Cover the right wheel's well inside a robot vacuum, keep out dirt, and close the arm's bearings from above. Datum: robot centre on floor; x outboard, y rearward, mm.

The well's wall ends at z 42. The well spans x 99 to 135.6, y -59.6 to 30, continuing to y 46.6 inside x 122. ST2.9 screw bosses, also z 42: (106, -67), (91.5, -24), (130, 37.5), (143.5, 14).

The arm pivots at y -44.8, z 42, on journals of 27.2 (x 99) and 6 (x 135.6). Standing, its wheel, 66 × 15.6, is centred at (108.5, 7, 33) and the arm's top above the axle is z 53.7. Stop it there against 30 N, and after 25° of drop. Its upright lug, 6 × 3.5, at x 127.65, reaches z 72. A finger, 2 mm thick and flush with the lug's front, reaches inboard from it to x 119.2 and up to z 68.5, and presses the switch's lever when the arm drops. A 9 N spring runs from the lug to y 24, z 68.5.

A switch with two 2 mm holes, 6.5 apart, lies at (117, -28.6), z 60.5; a rib of the top shell, which ends at z 66.5, keeps it down. Ceiling elsewhere: z 78. Yearly: 200,000.

Two half bearings, two stops, a spring anchor and a switch seat must agree with one pivot, so one moulding carries them all. PC-ABS V0 is tough and suits a part inside the body's electrics. The mould opens straight up and down, and its core forms both half bearings.

Walls are 2 mm. The roof lies at z 60.5, where the switch sits on two 1.8 mm pegs. Only over the wheel does it rise, as an arch to z 69.7, which leaves 1.7 mm above the tyre.

A rib under the roof ends at z 53.7, right above the axle, and stops the arm there. It has to stay outboard of the wheel, at least 9 mm from the wheel's middle, so the journals take the tilt. The lug and its finger pass through a slot in the roof, and the slot's rear end stops the lug after 25°.

The spring hooks on to a post at y 24, braced by a low rib toward the pull. Four cupped ears take the screws close to the wall.

The part in FreeCAD (millimetres):

```python
"""Right wheel housing.

It is drawn as the left one, with x outboard, and mirrored at the end: the result lies at negative x, with outboard toward -x.
"""

import FreeCAD as App
import Part
from FreeCAD import Vector
from math import asin, cos, degrees, radians, tan

WALL = 3
RIB = 2
DRAFT = 1
RIB_DRAFT = 0.6
RIB_COVE = RIB / 2
CLEAR = 3.2
SIDES = (1, -1)
X_WHEEL, Y_AXLE = 108.5, 7
WHEEL_D = 66
WHEEL_W = 15.6
Z_AXLE = WHEEL_D / 2
WHEEL_WELL = [(99, -59.6), (131.8, -59.6), (135.6, -53), (135.6, 29), (122, 30), (122, 46.6), (99, 46.6)]
Y_OPENING = -35.2
Z_PIVOT = 42
DROP = 25  # degrees: 21 mm at the wheel
Z_ROOF = 60.5
HOUSING_SCREWS = [(106, -67, 90), (91.5, -24, 0), (130, 37.5, 270), (143.5, 14, 180)]  # x, y, way to the wall
PINION = 12
WHEEL_STAGES = [(0.5, 42), (0.6, 46), (0.7, 50)]  # module, teeth of the larger gear
ARM = sum(m * (PINION + z) / 2 for m, z in WHEEL_STAGES)
ARM_TILT = degrees(asin((Z_PIVOT - Z_AXLE) / ARM))
Y_PIVOT = Y_AXLE - ARM * cos(radians(ARM_TILT))
CASE_R = (14, 20.7)
SLEEVE_D, STUB_D = 27.2, 6
LUG, X_LUG, LUG_REACH = (6, 3.5), 127.65, 26.5
Y_ANCHOR = 24
FINGER, X_FINGER = 2, 119.2  # on the lug; it takes the drop switch's lever from 11 to 6.8, through its trip band of 8.5 +- 1.2
DROP_SWITCH_AT = (117, -28.6)
DROP_SWITCH_PEGS = 6.5
Z_BIN = 70


def outline(points, z, grow=0, radius=0, inner=0):
    """A closed outline at z through counterclockwise points, grown; inner is the radius of the corners that point inward."""
    ends, arcs = [], []
    for before, point, after in zip((points[-1], *points), points, (*points[1:], points[0])):
        corner = Vector(*point, z)
        u = (corner - Vector(*before, z)).normalize()
        v = (Vector(*after, z) - corner).normalize()
        inward = Vector(-u.y - v.y, u.x + v.x, 0)
        corner = corner - inward * (grow / (1 + u.dot(v)))
        r, way = (radius, 1) if u.cross(v).z > 0 else (inner, -1)
        if r > 0:
            half = u.getAngle(v) / 2
            reach = r * tan(half)
            start, end = corner - u * reach, corner + v * reach
            middle = corner + inward.normalize() * (way * (r / cos(half) - r))
            arcs.append(Part.Arc(start, middle, end).toShape())
            ends.append((start, end))
        else:
            arcs.append(None)
            ends.append((corner, corner))
    edges = []
    for i, arc in enumerate(arcs):
        if arc:
            edges.append(arc)
        edges.append(Part.LineSegment(ends[i][1], ends[(i + 1) % len(ends)][0]).toShape())
    return Part.Wire(edges)


def rect(x0, x1, y0, y1):
    return [(x0, y0), (x1, y0), (x1, y1), (x0, y1)]


def centred(width, height, at=(0, 0)):
    return rect(at[0] - width / 2, at[0] + width / 2, at[1] - height / 2, at[1] + height / 2)


def pad(points, start, end, draft=0, grow=0, radius=0):
    """A prism from start to end along z; the draft narrows it toward the end, and rounds the corners that point inward."""
    inset = abs(end - start) * tan(radians(draft))
    sharp = 0.01  # almost a point, so that both outlines have the same number of edges
    return Part.makeLoft([
        outline(points, start, grow, radius, sharp),
        outline(points, end, grow - inset, max(radius - inset, 0), max(inset, sharp)),
    ], True, True)


def rod(d, x0, x1, y, z):
    """A cylinder along x."""
    cylinder = Part.makeCylinder(d / 2, x1 - x0)
    cylinder.Placement = App.Placement(Vector(x0, y, z), App.Rotation(Vector(1, 1, 1), 120))
    return cylinder


def ear(z, inset=0):
    r, reach = 5 - inset, 7 - inset
    a, b = Vector(0, r, z), Vector(0, -r, z)
    arc = Part.Arc(a, Vector(-r, 0, z), b).toShape()
    return Part.Wire([arc, *Part.makePolygon([b, Vector(reach, -r, z), Vector(reach, r, z), a]).Edges])


def slot(z, inset=0):
    r, length = 3.3 - inset, 1.3
    a, b = Vector(0, r, z), Vector(0, -r, z)
    c, d = Vector(length, -r, z), Vector(length, r, z)
    return Part.Wire([
        Part.Arc(a, Vector(-r, 0, z), b).toShape(),
        Part.LineSegment(b, c).toShape(),
        Part.Arc(c, Vector(length + r, 0, z), d).toShape(),
        Part.LineSegment(d, a).toShape(),
    ])


def at_screws(shape):
    return [
        shape.transformed(App.Placement(Vector(x, y, 0), App.Rotation(Vector(0, 0, 1), way)).toMatrix())
        for x, y, way in HOUSING_SCREWS
    ]


def hood(t):
    """The left wheel housing as a solid, shrunk by t."""
    radius = RIB_COVE + RIB - t
    arch = rod(WHEEL_D + 7.4 - 2 * t, X_WHEEL - 15, X_WHEEL + 15, Y_AXLE, Z_AXLE)
    arch = arch.common(pad(centred(WHEEL_W + 6.4 - 2 * t, 2 * WHEEL_D, at=(X_WHEEL, Y_AXLE)), Z_ROOF - 6, Z_BIN + 5, DRAFT))
    arch = arch.makeFillet(radius, [e for e in arch.Edges if e.CenterOfMass.z > Z_ROOF])
    well = pad(WHEEL_WELL, Z_PIVOT - t, Z_ROOF - t, DRAFT, 2.1 - t, radius + 0.4)
    well = well.makeFillet(radius, [e for e in well.Edges if e.CenterOfMass.z > Z_ROOF - t - 0.01])
    return well.fuse(arch).removeSplitter()


lug_front = Y_PIVOT - LUG[0] / 2 - 0.5
lug_stop = Y_PIVOT + (Z_ROOF - Z_PIVOT) * tan(radians(DROP)) + LUG[0] / 2 / cos(radians(DROP))

housing = hood(0)
# the cove between the arch and the roof
housing = housing.makeFillet(RIB_COVE, [
    e for e in housing.Edges
    if e.CenterOfMass.x > X_WHEEL + 5 and abs(e.CenterOfMass.y - Y_AXLE) < 0.05 and abs(e.CenterOfMass.z - Z_ROOF) < 0.05
])

# cupped ears
ears = Part.makeLoft([ear(Z_PIVOT), ear(Z_PIVOT + 12, 12 * tan(radians(DRAFT)))], True, True)
housing = housing.fuse(at_screws(ears)).removeSplitter()
x_middle = (WHEEL_WELL[0][0] + WHEEL_WELL[2][0]) / 2
housing = housing.makeFillet(RIB_COVE, [
    e for e in housing.Edges
    if abs(e.CenterOfMass.x - x_middle) < 22  # at the walls, not at the ears' round ends
    and Y_OPENING < e.CenterOfMass.y < Y_ANCHOR
    and abs(e.CenterOfMass.z - Z_PIVOT - 6) < 0.05
])
cups = Part.makeLoft([slot(Z_PIVOT + 12), slot(Z_PIVOT + WALL, (12 - WALL) * tan(radians(DRAFT)))], True, True)
housing = housing.cut(at_screws(cups))
housing = housing.cut(hood(RIB))
housing = housing.cut([Part.makeCylinder(CLEAR / 2, Z_ROOF - Z_PIVOT, Vector(x, y, Z_PIVOT)) for x, y, way in HOUSING_SCREWS])

# arm bearings
housing = housing.cut(rod(SLEEVE_D + 0.1, X_WHEEL - 14, X_WHEEL, Y_PIVOT, Z_PIVOT))
housing = housing.cut(rod(STUB_D + 0.4, X_LUG, X_LUG + 12, Y_PIVOT, Z_PIVOT))

# the arm rests against this rib when the robot stands, and its lug meets the slot's end when it hangs
housing = housing.fuse(pad(
    rect(X_WHEEL + WHEEL_W / 2 + 1.4, WHEEL_WELL[2][0] + 1, Y_AXLE - 1.2, Y_AXLE + 1.2), Z_ROOF - 1, Z_AXLE + CASE_R[1], DRAFT
))
housing = housing.cut(Part.makeBox(
    LUG[1] + 1, lug_stop - lug_front, 4, Vector(X_LUG - LUG[1] / 2 - 0.5, lug_front, Z_ROOF - 3)
))
housing = housing.cut(Part.makeBox(
    X_LUG - X_FINGER + 0.6, lug_stop - LUG[0] + FINGER + 0.3 - lug_front, 4, Vector(X_FINGER - 0.6, lug_front, Z_ROOF - 3)
))

# anchor of the spring, and pegs of the drop switch
housing = housing.fuse(pad(
    rect(X_LUG - 2, X_LUG + 2, Y_ANCHOR - 0.1, Y_ANCHOR + 6), Z_ROOF - 1, Z_PIVOT + LUG_REACH + 3.5, RIB_DRAFT
))
housing = housing.fuse(pad(rect(X_LUG - 0.9, X_LUG + 0.9, Y_ANCHOR - 30, Y_ANCHOR + 1), Z_ROOF - 1, Z_ROOF + 2.6, DRAFT))
housing = housing.cut(pad(
    centred(8, 1.5, at=(X_LUG, Y_ANCHOR + 2.3)), Z_PIVOT + LUG_REACH + 4, Z_PIVOT + LUG_REACH - 0.5, DRAFT
))
housing = housing.fuse([
    Part.makeCylinder(0.9, 6.5, Vector(DROP_SWITCH_AT[0] + way * DROP_SWITCH_PEGS / 2, DROP_SWITCH_AT[1], Z_ROOF - 1))
    for way in SIDES
]).removeSplitter()

result = housing.mirror(Vector(0, 0, 0), Vector(1, 0, 0))
Part.show(result)
```
